Twenty wheels on each tracked robot turn on fixed, overhung pins. One pin must suit all of them, which makes 20,000 a year.

Datum: the mounting face, with distances outward.
- Mounting: an M4 screw from behind, reaching 5 or 6 mm into the pin. The pin must be held from turning meanwhile, with an ordinary spanner.
- Two ball bearings with 4 mm bore. The inner one's near face is at 13.9 mm, the outer one's far face at 36.1. Only the inner rings, 5.1 mm across, may be touched.
- The wheel is kept on by an M2 screw and a 5 mm washer, with about 0.4 mm of float.
- Bearings slide on by hand.
- Load at the wheel's middle, 25 mm out: 36 N from the ground, or 90 N from a stalled track.
- Dry rooms with grit.

A stepped pin with a thread in each end is lathe work, and free-cutting stainless 303 needs no coating that would upset the bearing fit.

The journal is 3.99 mm, a sliding fit. It runs to 36.5 mm, which leaves 0.4 of float under the washer. Behind it the pin is 6 mm thick, but the last 0.4 before the shoulder is cut to 5, so that it bears on the inner ring only.

The journal's root is the weakest place. Half of the 90 N acts at each bearing, 1.25 and 20.95 mm away: 1,000 N mm, or 160 MPa. That is under the roughly 240 MPa at which 303 yields.

The M4 hole is 7.5 mm deep. Two flats, 5 mm across, start at 8 mm, just past the thread, so that the spanner doesn't grip the hollow part. The M2 hole in the far end is 5.5 deep.

The model, in FreeCAD:

```python
"""Axle."""

import FreeCAD as App
import Part
from FreeCAD import Vector

SHEET = 2  # deck, side plates, arms and discs
PLATE_OUT = 104  # the outer face, from the robot's middle
TRACK_Y = 132
STANDOFF_LENGTH = 17
SPOOL_IN, SPOOL_OUT = TRACK_Y - STANDOFF_LENGTH / 2 - SHEET, TRACK_Y + STANDOFF_LENGTH / 2 + SHEET
BEARING_BORE = 4
BEARING_FLANGE = (8.2, 0.6)
AXLE_D, AXLE_STEP, JOURNAL_D, END_FLOAT = 6, (5, 0.4), BEARING_BORE - 0.01, 0.4
AXLE_M4_DEPTH, AXLE_M2_DEPTH, AXLE_CHAMFER, AXLE_FOOT_EDGE = 7.5, 5.5, 0.3, 0.1
AXLE_FLATS, AXLE_FLAT_AT, AXLE_FLAT_LENGTH = 5, 8, 4  # just past the thread; a spanner holds the axle while its screw is turned
SPACER_WASHER = (17, 3)
AXLE_FOOT = PLATE_OUT + SPACER_WASHER[1]
AXLE_SHOULDER = SPOOL_IN - BEARING_FLANGE[1] - AXLE_FOOT
AXLE_LENGTH = SPOOL_OUT + BEARING_FLANGE[1] + END_FLOAT - AXLE_FOOT
BOTH = (1, -1)

axle = Part.makeCylinder(AXLE_D / 2, AXLE_SHOULDER - AXLE_STEP[1]).multiFuse([
    Part.makeCylinder(AXLE_STEP[0] / 2, AXLE_SHOULDER),  # bears on the inner ring only
    Part.makeCylinder(JOURNAL_D / 2, AXLE_LENGTH),
]).removeSplitter()
axle = axle.makeChamfer(AXLE_CHAMFER, [e for e in axle.Edges if abs(e.CenterOfMass.z - AXLE_LENGTH) < 1e-4])
axle = axle.makeChamfer(AXLE_FOOT_EDGE, [e for e in axle.Edges if abs(e.CenterOfMass.z) < 1e-4])
axle = axle.cut(Part.makeCylinder(4 / 2, AXLE_M4_DEPTH))
axle = axle.cut(Part.makeCylinder(2 / 2, AXLE_M2_DEPTH, Vector(0, 0, AXLE_LENGTH - AXLE_M2_DEPTH)))
for s in BOTH:
    corner = Vector(-AXLE_D / 2, s * (AXLE_FLATS + AXLE_D) / 2 - AXLE_D / 2, AXLE_FLAT_AT)
    axle = axle.cut(Part.makeBox(AXLE_D, AXLE_D, AXLE_FLAT_LENGTH, corner))

result = axle.removeSplitter()
Part.show(result)
```
